- This is the screwed-on front end of a hand-held pipette controller. It holds a soft pipette adapter in place and comes off by hand, with wet gloves, to reach a filter.
- Datum: the housing's shoulder, 44.8 mm across. Depths run down from it.
- The housing's male thread is 40 × 3 and 9 mm long, below the shoulder.
- The adapter is a rubber tube of 17.6 mm, ending 40 mm down. Its flange, 21.6 mm across, has its free underside 0.4 mm down and must be pressed up level with the shoulder.
- Pipettes of up to 8 mm enter along the axis, and must not be able to push the adapter sideways.
- Wiped with 70% ethanol.
- Yearly need: 50,000.

Two things must end in the same plane: the rim that stops on the shoulder, and whatever presses the flange. I make them one moulding, with an inner tube that ends level with the rim. Tightening the cone until it stops then squeezes the flange by exactly 0.4 mm.

The tube also supports the adapter over nearly its whole length. Its bore is 17.8 mm at the flange, 0.1 mm clear all round, and opens to 18.6 mm at the tip for draft. The tube's wall is about 1.3 mm, and a gap separates it from the 2 mm outer skin, so the only thick sections are the last 4 mm at the tip and a ring of about 3 mm just below the thread.

PP stands the ethanol and runs easily on the thread. The cone is 41 mm long and covers the adapter's end by 1 mm. Twelve round ribs give wet gloves a grip. They run out into the rim, so the part leaves its cavity along the axis while the core unscrews. For the core's sake the room's outer wall is straight below the thread, from 37.2 mm across at 17 mm down to 37.8 mm at 9.5 mm down. A single curve up to the thread would swell to 38.2 mm some 12 mm down, and the core would catch by about 0.2 mm all round.

CAD program (FreeCAD, mm):

```python
"""Nose cone. Z runs up from its tip; the housing's shoulder is at Z = HOUSING_Z."""

import FreeCAD as App
import Part
from FreeCAD import Vector

WALL = 2
RIBS = 12
HOUSING_Z = 41
CONE_LINE = [(12.4, 0), (16.3, 12), (20.6, 24), (22, 32), (22.3, HOUSING_Z)]
NOSE_D = 40
NOSE_L = 9
ADAPTER_R = 8.8

UP = Vector(0, 0, 1)


def on_yz(points):
    """Places (radius, height) points on the YZ plane."""
    return [Vector(0, r, z) for r, z in points]


def spline(points):
    """A smooth edge through (radius, height) points."""
    curve = Part.BSplineCurve()
    curve.interpolate(on_yz(points))
    return curve.toShape()


def turned(edges):
    """Revolves a closed outline about the Z axis."""
    return Part.Face(Part.Wire(edges)).revolve(Vector(0, 0, 0), UP, 360)


def rounded_foot(edge, side, radius):
    """Rounds the corner where an edge rises from the floor.

    side is 1 if the room lies outward of the edge, -1 if inward.
    Returns the arc, the rest of the edge and the arc's end on the floor.
    """
    low, end = edge.ParameterRange
    high = end
    for _ in range(60):
        t = (low + high) / 2
        centre = edge.valueAt(t) + edge.tangentAt(t).cross(Vector(side, 0, 0)) * radius
        if centre.z < floor + radius:
            low = t
        else:
            high = t
    start = edge.valueAt(t)
    bottom = Vector(0, centre.y, floor)
    middle = centre + ((start - centre) + (bottom - centre)).normalize() * radius
    return Part.Arc(start, middle, bottom).toShape(), edge.Curve.toShape(t, end), bottom


def rib(start, end, radius):
    """A round grip rib with rounded ends."""
    path = end - start
    bead = Part.makeCylinder(radius, path.Length, start, path)
    return bead.makeFillet(0.9 * radius, [e for e in bead.Edges if isinstance(e.Curve, Part.Circle)])


thread_end, floor = HOUSING_Z - NOSE_L - 0.5, 4

skin = spline(CONE_LINE)
closing = Part.makePolygon(on_yz([CONE_LINE[-1], (0, HOUSING_Z), (0, 0), CONE_LINE[0]]))
cone = turned([skin] + closing.Edges)
cone = cone.makeFillet(1, [e for e in cone.Edges
                           if isinstance(e.Curve, Part.Circle) and e.Curve.Center.z < 0.01])

bead = rib(Vector(20.6, 0, 30.8), Vector(20.9, 0, HOUSING_Z + 3), 2)
ribs = [bead.rotated(Vector(0, 0, 0), UP, -6 + i * 360 / RIBS) for i in range(RIBS)]
cone = cone.fuse(ribs).removeSplitter()
cone = cone.cut(Part.makeBox(60, 60, 10, Vector(-30, -30, HOUSING_Z)))

# Thread, and the room round the tube that supports the adapter
wall_line = [(11.6, floor), *[(r - WALL, z) for r, z in CONE_LINE[1:3]]]
wall = spline(wall_line)
# Straight up to the thread: a curve would swell here and catch the unscrewing core
straight = Part.LineSegment(*on_yz([wall_line[-1], (18.9, thread_end)])).toShape()
tube = Part.LineSegment(*on_yz([(ADAPTER_R + 1.75, floor), (ADAPTER_R + 1.4, HOUSING_Z)])).toShape()
wall_arc, wall, wall_foot = rounded_foot(wall, -1, 0.5)
tube_arc, tube, tube_foot = rounded_foot(tube, 1, 0.5)
thread = Part.makePolygon(on_yz([(18.9, thread_end), (NOSE_D / 2, thread_end), (NOSE_D / 2, HOUSING_Z),
                                 (ADAPTER_R + 1.4, HOUSING_Z)]))
room = turned([wall_arc, wall, straight] + thread.Edges
              + [tube, tube_arc, Part.LineSegment(tube_foot, wall_foot).toShape()])
cone = cone.cut(room)
cone = cone.cut(Part.makeCone(ADAPTER_R + 0.5, ADAPTER_R + 0.1, HOUSING_Z))

result = cone.removeSplitter()
Part.show(result)
```
